Five identical pins per robot end the travel of its main axes after a loss of control. We build 400 robots a year, so 2,000 pins.

Each sits in a 70 H7 socket, blind for all but the fifth, in a boss at least 104 mm across on an iron casting. Measure from a plane 90 mm above the socket's floor. Four pins carry a plastic buffer, 55 mm across, with one central M8 x 20 screw that clamps 8 mm. The buffer's back stands 21 mm from the pin's axis and its centre 31 mm above the plane. It pushes square to the pin with up to 290 kN.

The fifth has no buffer, and its socket's mouth lies 8 mm below the plane. A 56 mm hole in this socket's floor opens into the hollow casting. A lever bears on its outer end, which must be 60 mm above the plane, with 200 kN from the side.

The pins must not work loose, yet must come out of the blind sockets if bent. Oil mist and dust.

The fifth pin sets the strength: 200 kN at 68 mm from its socket's mouth bends a 70 mm section with 200,000 x 68 / 33,700 = 404 MPa. Quenched and tempered 42CrMo4 yields at about 650 in this size; mild steel would bend.

The pin is turned from bar. Its shank is ground 0.045 mm over the socket's nominal size and pressed in down to the floor. A plain shank can't get there in the four blind sockets, because the air has no way out: squeezed from 90 mm to the last 1 mm, it pushes back with some 90 bar, or 35 kN. So a groove 3 mm wide and 1 mm deep runs along the whole shank, on the side opposite the buffer, and lets the air out. The free 60 mm is 68 mm across and needs no grinding.

A flat milled 21 mm from the axis gives the buffer an almost full seat, 53 mm wide. It starts 2.5 mm above the plane, just under the buffer's edge, and leaves the shank whole. An M8 thread 15 mm deep holds the buffer. A thread in the outer end takes a puller, since nothing can push from behind in a blind socket. At the tightest fit, 0.045 mm, the boss grips the shank with about 31 MPa, and at a friction of 0.15 the pin takes 0.15 x 31 x 19,500 = 91 kN to draw; an M12 screw of grade 8.8 yields at 54 kN. So the thread is M20, whose screw bears 160 kN. It is 12 mm deep, in a hole drilled 20 mm deep at full width, whose point stays 1.3 mm clear of the buffer's M8 hole; 4 mm more would break into it. The 12 mm are enough: with half the thread's pitch cylinder in shear, 347 mm2 at 380 MPa, they hold 132 kN.

The model, in OpenSCAD:

```openscad
// Stop pin.

$fn = 180;
eps = 0.01;

LEAD = 0.5;  // lead-in chamfer
TIGHT = 0.015;  // a press seat's shaft over its bore

STOP_D = 70;
STOP_SOCKET = 90;
STOP_END = 60;
SEAT_R = (STOP_D + 3 * TIGHT) / 2;
HEAD_R = (STOP_D - 2) / 2;

BUFFER_D = 55;
BUFFER_X = 21;
BUFFER_Z = 31;

// A tapped blind hole down from z = 0, ending in the drill's point.
module tapped(d, depth, drill, drilled) {
    point = drill / 2 / tan(59);
    rotate_extrude()
        polygon([
            [0, eps], [d / 2, eps], [d / 2, -depth],
            [drill / 2, -depth], [drill / 2, -drilled], [0, -drilled - point]
        ]);
}

// A milled face or window, with the cutter's radius in its corners.
module flat(length, width, high, corner = 10) {
    linear_extrude(high)
        offset(r = corner)
            square([length - 2 * corner, width - 2 * corner], center = true);
}

// The turned piece along z.
module turned() {
    rotate_extrude()
        polygon([
            [0, -STOP_SOCKET],
            [SEAT_R - LEAD, -STOP_SOCKET], [SEAT_R, -STOP_SOCKET + LEAD],
            [SEAT_R, -LEAD], [SEAT_R - LEAD, 0],
            [HEAD_R, 0],
            [HEAD_R, STOP_END - LEAD], [HEAD_R - LEAD, STOP_END],
            [0, STOP_END]
        ]);
}

difference() {
    turned();

    // buffer seat
    translate([BUFFER_X, 0, BUFFER_Z + 10])
        rotate([0, 90, 0])
            flat(BUFFER_D + 22, STOP_D + 20, STOP_D / 2 - BUFFER_X);

    // M8 thread for the buffer's screw
    translate([BUFFER_X, 0, BUFFER_Z])
        rotate([0, 90, 0])
            tapped(d = 8, depth = 15, drill = 6.8, drilled = 19);

    // air groove: lets the air out of a blind socket
    translate([1 - SEAT_R, 0, -STOP_SOCKET / 2])
        rotate([0, -90, 0])
            flat(STOP_SOCKET + 4, 3, 4, corner = 1);

    // M20 for a puller; 4 deeper, its drill would break into the buffer's thread
    translate([0, 0, STOP_END])
        tapped(d = 20, depth = 12, drill = 17.5, drilled = 20);
}
```
